A ball nut has to push a stage's table with up to 3,400 N either way, and this piece joins the two. Take the screw's axis and the rear face of the nut's flange as datums. The nut's body is 36 across and runs 41 behind the flange. The flange is 58 across, cut to 44 high, with six 6.6 holes on a 47 circle: one at each side, and one 45° above and below each. Their M6 screws reach 10 behind the flange's rear face. The nut may need to settle 0.3 off centre in any direction. The table's seat lies 23 above the axis, is 78 wide and ends 52.5 behind the flange face; four M5 screws of class 10.9 come down through it, 30 apart along the axis and 44 across, centred 32 behind that face, and reach 11.3 below the seat. The bed lies 27 below the axis. Workshop air, 500 a year.

The piece is a milled 6061-T6 block, 62 wide, 52 long and 46 high. Its top meets the table's seat 23 mm above the axis, and its underside clears the bed by 4 mm.

The nut must settle onto a screw whose height is never exact. The bore is therefore 37 mm, about 0.5 mm clear of the body all round, and the flange holes allow the 0.3 mm shift. The flange face alone squares the nut, so bore, flange face and table face are cut in one set-up.

Thrust reaches the table by friction. Four M5 at 8 kN hold 4 × 8 × 0.15 = 4.8 kN, against 3.4 kN. Their threads are 12.5 mm deep for screws that reach 11.3 mm. The six M6 flange threads are 11.5 mm deep.

The 52 mm length leaves 5 mm of block behind the centres of the rear pair of M5 screws.

The model, in CadQuery:

```python
"""Nut housing. The bore lies along z, the flange's face at z = HOUSING_L, the table at +y."""

import math
import cadquery as cq

PITCH = {5: 0.8, 6: 1.0}  # by thread size; this piece uses M5 and M6
TAP_DRILL = {5: 4.2, 6: 5.0}
DRILL_ANGLE = 118
TAP_RUN_OUT = 4  # pitches drilled beyond a blind thread
FLANGE_M = 6
HOUSING_M = 5
EDGE = 0.3  # edge break
LEAD_IN = 0.5  # chamfer of the bore's mouth, at the flange's face
BASE_H = 30
AXIS_Z = 57
GUIDE_H = 28
RISER_H = 20
HOUSING_PATTERN = (30, 44)
HOUSING_L, HOUSING_W, HOUSING_THREAD = 52, 62, 12.5
HOUSING_BORE = 37  # clear of the nut, which shifts 0.3 any way on its flange screws to the screw's height
HOUSING_FRONT = 32  # from the middle of its screws to the nut's flange
POCKET_DEPTH = 2
RISER_Z = BASE_H + GUIDE_H
TABLE_Z = RISER_Z + RISER_H
HOUSING_HALF = TABLE_Z + POCKET_DEPTH - AXIS_Z


def polar(r, angle):
    return r * math.cos(math.radians(angle)), r * math.sin(math.radians(angle))


FLANGE_PCD = 47
FLANGE_THREAD = 11.5
FLANGE_HOLES = [polar(FLANGE_PCD / 2, a + b) for a in (0, 180) for b in (-45, 0, 45)]


def point_length(d):
    return d / 2 / math.tan(math.radians(DRILL_ANGLE / 2))


def turned(profile):
    """A body of revolution about Z from (radius, z) corners."""
    return cq.Workplane("XZ").polyline(profile).close().revolve(360, (0, 0, 0), (0, 1, 0))


def bore_tool(d, depth, lead_in=LEAD_IN):
    """A flat-bottomed bore with a chamfered mouth, down from z = 0."""
    return turned([(0, 0), (d / 2 + lead_in, 0), (d / 2, -lead_in), (d / 2, -depth), (0, -depth)])


def blind_tool(d, depth, drill, drill_depth):
    """A tapped or reamed blind hole with its pilot hole and drill point, down from z = 0."""
    return turned([(0, 0), (d / 2 + EDGE, 0), (d / 2, -EDGE), (d / 2, -depth), (drill / 2, -depth),
                   (drill / 2, -drill_depth), (0, -drill_depth - point_length(drill))])


def tapped_tool(m, depth):
    return blind_tool(m, depth, TAP_DRILL[m], depth + TAP_RUN_OUT * PITCH[m])


flange_tool = tapped_tool(FLANGE_M, FLANGE_THREAD).val()
flange_holes = (
    cq.Workplane("XY", origin=(0, 0, HOUSING_L))
    .pushPoints(FLANGE_HOLES)
    .eachpoint(lambda loc: flange_tool.moved(loc), True)
)

table_tool = tapped_tool(HOUSING_M, HOUSING_THREAD).val()
table_holes = (
    cq.Workplane(cq.Plane((0, HOUSING_HALF, HOUSING_L - HOUSING_FRONT), (0, 0, 1), (0, 1, 0)))
    .rarray(*HOUSING_PATTERN, 2, 2)
    .eachpoint(lambda loc: table_tool.moved(loc), True)
)

housing = (
    cq.Workplane("XY")
    .box(HOUSING_W, 2 * HOUSING_HALF, HOUSING_L, centered=(True, True, False))
    .edges("|Z").chamfer(EDGE)
    .faces("<Z or >Z").edges().chamfer(EDGE)
    .cut(bore_tool(HOUSING_BORE, HOUSING_L).translate((0, 0, HOUSING_L)))
    .cut(flange_holes)
    .cut(table_holes)
)

result = housing
```
